This is the last black panel at the right end of a recessed stripe across a white machine front. Take x from the edge of the neighbouring black panel and z from the stripe's middle. The recess is 410 high and ends at a white return at x = 369.5. Behind the panel stand two upright straps, at x = 43.5 and 333.5, each with 5.5 mm holes at z = +184.5 and -184.5. Bright frame bars are bonded to the panel's face afterwards and cover it from 164.5 to 204.5 above and below the middle.

No fastener may show, and the black must not need masking against the white. It carries only itself and the bars. Build rate is 200 a year.

Coating the panel by itself, before it goes in, avoids masking. That makes it a loose flat sheet: 1.9 mm DC01, laser-cut to 367.5 x 400 and painted black. It leaves a 1.5 seam to its neighbour and 0.5 to the return. The upper and lower edges stop 5 short of the recess and disappear behind the frame bars.

It is held by four flush-head M4 clinch studs, pressed into 3.99 holes at the straps' positions. The stud heads lie in the strips that the bars cover, so the visible face stays plain. Nuts go on from behind. The straps' 5.5 holes leave 0.75 all round each stud, enough to even out the seam before tightening.

The part in build123d (millimetres):

```python
"""End band. Its x = 0 is the panel's own left edge, 1.5 right of the neighbour's; seams and straps are listed from the machine's middle."""

from build123d import *

def grid(us, vs):
    return [(u, v) for u in us for v in vs]


def pair(half, middle=0):
    return middle - half, middle + half


SKIN = 1.9  # covers
STUD_HOLE = 3.99  # for a flush-head clinch stud M4
LEDGE_HALF = 880
BAND_HALF = 205
BAND_END_X = 876
BAND_SEAMS = (-915, 508)  # x of the seams in the front band
TRIM_H = 40  # the recess is framed by rectangular tube
TRIM_GAP = 0.5  # to the panels' edges
TRIM_OFF = BAND_HALF - TRIM_GAP - TRIM_H / 2
BAND_INSET = 5  # the bands end so far inside the recess, behind the trim
BAND_STUDS = pair(TRIM_OFF)
FRONT_STRAPS = {"Front band": (-LEDGE_HALF, -200, 470), "End band": (550, 840)}  # x
SKETCH_PLANES = {"x": Plane.YZ, "y": Plane.XZ, "z": Plane.XY}
WAYS = {"x": Vector(1, 0, 0), "y": Vector(0, 1, 0), "z": Vector(0, 0, 1)}
CUT = Mode.SUBTRACT


def push(sketch, axis, start, end, mode=Mode.ADD):
    """Extrudes a sketch from start to end along "x", "y", "z" or the normal of a plane."""
    plane, way = (axis, axis.z_dir) if isinstance(axis, Plane) else (SKETCH_PLANES[axis], WAYS[axis])
    laid = sketch.moved(Pos(way * min(start, end)) * plane.location)
    extrude(laid, amount=abs(end - start), dir=way, mode=mode)


def pads(axis, spots, size, start, end, radius=0, mode=Mode.ADD):
    """Extruded rectangles, one about each spot."""
    with BuildSketch() as outline:
        with Locations(*spots):
            RectangleRounded(*size, radius) if radius else Rectangle(*size)
    push(outline.sketch, axis, start, end, mode)


def bosses(axis, spots, d, start, end, mode=Mode.ADD):
    with BuildSketch() as outline:
        with Locations(*spots):
            Circle(d / 2)
    push(outline.sketch, axis, start, end, mode)


def holes(axis, spots, d, start, end):
    bosses(axis, spots, d, start, end, CUT)


def slab(xs, ys, zs, mode=Mode.ADD):
    pads("z", [(sum(xs) / 2, sum(ys) / 2)], (abs(xs[1] - xs[0]), abs(ys[1] - ys[0])), *zs, mode=mode)


start = BAND_SEAMS[1]
end = BAND_END_X - TRIM_GAP
straps = FRONT_STRAPS["End band"]

with BuildPart() as part:
    slab((0, abs(end - start)), (0, SKIN), pair(BAND_HALF - BAND_INSET))
    holes("y", grid([abs(at - start) for at in straps], BAND_STUDS), STUD_HOLE, 0, SKIN)

result = part.part
```
